The body of a hand garlic press is two mirrored halves meeting at the mid-plane, y = 0. Design the −y half. The pivot is at x = 0, z = 10, the underside at z = 0, and the grip points to +x.

- Pivot pin: 5.0 mm, stepped down to 4.0 mm in the other half's ear, whose hole is 4.2 mm. A 2 mm lever turns between the halves with 0.35 mm total end play.
- A lift-out basket, 23.8 mm wide, fills x = 15.6 to 50.7. Its lips, and the shut lever at x = 57 to 62, rest on this half at z = 20; 1.2 mm bends under them centre it.
- A 3 mm wide basket tab reaches forward to x = 11.6, and a 2 mm lever spur and a basket tongue, tapering from 6.4 to 1.6 mm, back to x = 52.7, all on the mid-plane.
- Both halves share a 13.15 × 4.15 mm slot in the grip's cap (x = 64.5, z = 10, axis falling 2°), then bear on the lower wall of its 17 mm bore.
- Loads on the pair: 200 N at x = 110.6, 652 N at x = 34, 452 N at the pivot.
- Dishwasher use; 200,000 a year.

The grip's moment reaches the side wall by twisting the rear wall. Each half takes 200 × 58.6 / 2 = 5,860 N·mm. In a strip 20 mm high and 2 mm thick that is 235 MPa shear, or 407 MPa equivalent, so I use quarter-hard 304 stainless, which yields at 515 MPa.

One strip with four bends makes ear, half front wall, side, half rear wall and tail, and a progressive die suits the volume. The side's inner face lies at y = −13, where the bends under the basket's lips locate on it. The ear stands 1.175 mm off the mid-plane and has a 5.2 mm hole.

The ear and neck bends have inside radii of 4 and 3.5 mm. With the other half they form flares that admit the basket's tab and the lever's spur.

The tail ends in a tang 13 mm high at the cap. It slants down over 35 mm, so that it threads the slot and still lies along the bore's lower wall for its last 15 mm.

The part in CadQuery (millimetres):

```python
"""Near strip."""

import cadquery as cq
from math import cos, radians, sin, sqrt, tan

FRAME_T = 2
FRAME_H = 20
NOSE_R = FRAME_H / 2
PIVOT_Z = FRAME_H / 2
BOX_FRONT = 13  # outside of the chamber
BOX_REAR = 53
BOX_W = 30
CORNER_R = 2.5  # inside radii of the bends
EAR_R = 2 * FRAME_T  # the widest that can be coined
NECK_R = 3.5
TUBE_D = 18
TUBE_WALL = 0.5
BORE = TUBE_D - 2 * TUBE_WALL
SPLAY = 2  # each grip leans outward by this angle
LOWER_GRIP = (64.5, PIVOT_Z, -SPLAY)  # x and z of the front cap's face, and the grip's slope
TANG_W = 13  # its slot stays in the flat of the cap
TANG_NECK = 2  # parallel through the cap; then the tang slants outward, no wider than the slot
TANG_L = 35
TOE_L = 15  # the tang's end lies against the wall that the hand presses
TOE_W = 5
ROOT_R = 0.2  # where the tang leaves its shoulder; the slot's edge rides on it, 0.04 off the shoulder
EDGE_R = 1  # other corners of the blanks
LEVER_T = 2
PIVOT_HOLE = 5.2
TAIL_HOLE = 4.2
END_PLAY = 0.35  # of the lever between the ears
EAR_Y = (LEVER_T + END_PLAY) / 2
NEAR, FAR = -1, 1
EAR_HOLE = {NEAR: PIVOT_HOLE, FAR: TAIL_HOLE}


def rounded(corners):
    """A face through corners (x, y, radius)."""
    points = [corner[:2] for corner in corners]
    sketch = cq.Sketch().polygon([*points, points[0]])
    for x, y, radius in corners:
        if radius:
            sketch = sketch.vertices(cq.selectors.NearestToPointSelector((x, y, 0))).fillet(radius).reset()
    return sketch


def on_grip(grip, along, across):
    """x and z of a point that is measured from the front face of a grip."""
    x, z, slope = grip
    a = radians(slope)
    return x + along * cos(a) - across * sin(a), z + along * sin(a) + across * cos(a)


def shoulder(grip, z):
    """x and z of the point at height z in the plane of a grip's front face."""
    return grip[0] - (z - grip[1]) * tan(radians(grip[2])), z


def toe_height(thickness):
    """How far from a grip's axis the edge of a tang meets the bore."""
    return sqrt(BORE**2 - thickness**2) / 2


def tang(grip, thickness):
    """Corners of a tang, from its lower root to its upper one. Its toe lies on the side away from the other grip."""
    w, toe, outward = TANG_W / 2, toe_height(thickness), grip[2] // SPLAY
    corners = [(0, -w, ROOT_R), (TANG_NECK, -w, EDGE_R), (TANG_L, toe - TOE_W, EDGE_R), (TANG_L, toe, EDGE_R), (TANG_L - TOE_L, toe, EDGE_R), (TANG_NECK, w, EDGE_R), (0, w, ROOT_R)]
    return [(*on_grip(grip, along, outward * across), r) for along, across, r in corners[::outward]]


def tail_corners():
    """A frame strip's end from the side, from its lower edge to its upper one."""
    return [(*shoulder(LOWER_GRIP, 0), EDGE_R), *tang(LOWER_GRIP, 2 * FRAME_T), (*shoulder(LOWER_GRIP, FRAME_H), EDGE_R)]


side = NEAR

t, wall, end = FRAME_T, BOX_W / 2, LOWER_GRIP[0] + TANG_L + 1
inside = [(-NOSE_R, EAR_Y, 0), (BOX_FRONT + t, EAR_Y, EAR_R + t), (BOX_FRONT + t, wall - t, CORNER_R), (BOX_REAR - t, wall - t, CORNER_R), (BOX_REAR - t, 0, NECK_R + t), (end, 0, 0)]
outside = [(end, t, 0), (BOX_REAR, t, NECK_R), (BOX_REAR, wall, CORNER_R + t), (BOX_FRONT, wall, CORNER_R + t), (BOX_FRONT, EAR_Y + t, EAR_R), (-NOSE_R, EAR_Y + t, 0)]

nose = (
    cq.Workplane("XZ")
    .moveTo(0, 0)
    .threePointArc((-NOSE_R, PIVOT_Z), (0, FRAME_H))
    .close()
    .extrude(BOX_W, both=True)
)
pivot_hole = cq.Workplane("XZ").center(0, PIVOT_Z).circle(EAR_HOLE[side] / 2).extrude(BOX_W, both=True)
profile = (
    cq.Workplane("XZ")
    .placeSketch(rounded([(0, 0, 0), *tail_corners(), (0, FRAME_H, 0)]))
    .extrude(BOX_W, both=True)
    .union(nose)
    .cut(pivot_hole)
)
strip = (
    cq.Workplane("XY")
    .placeSketch(rounded([(x, side * y, r) for x, y, r in inside + outside]))
    .extrude(FRAME_H)
    .intersect(profile)
)

result = strip
```
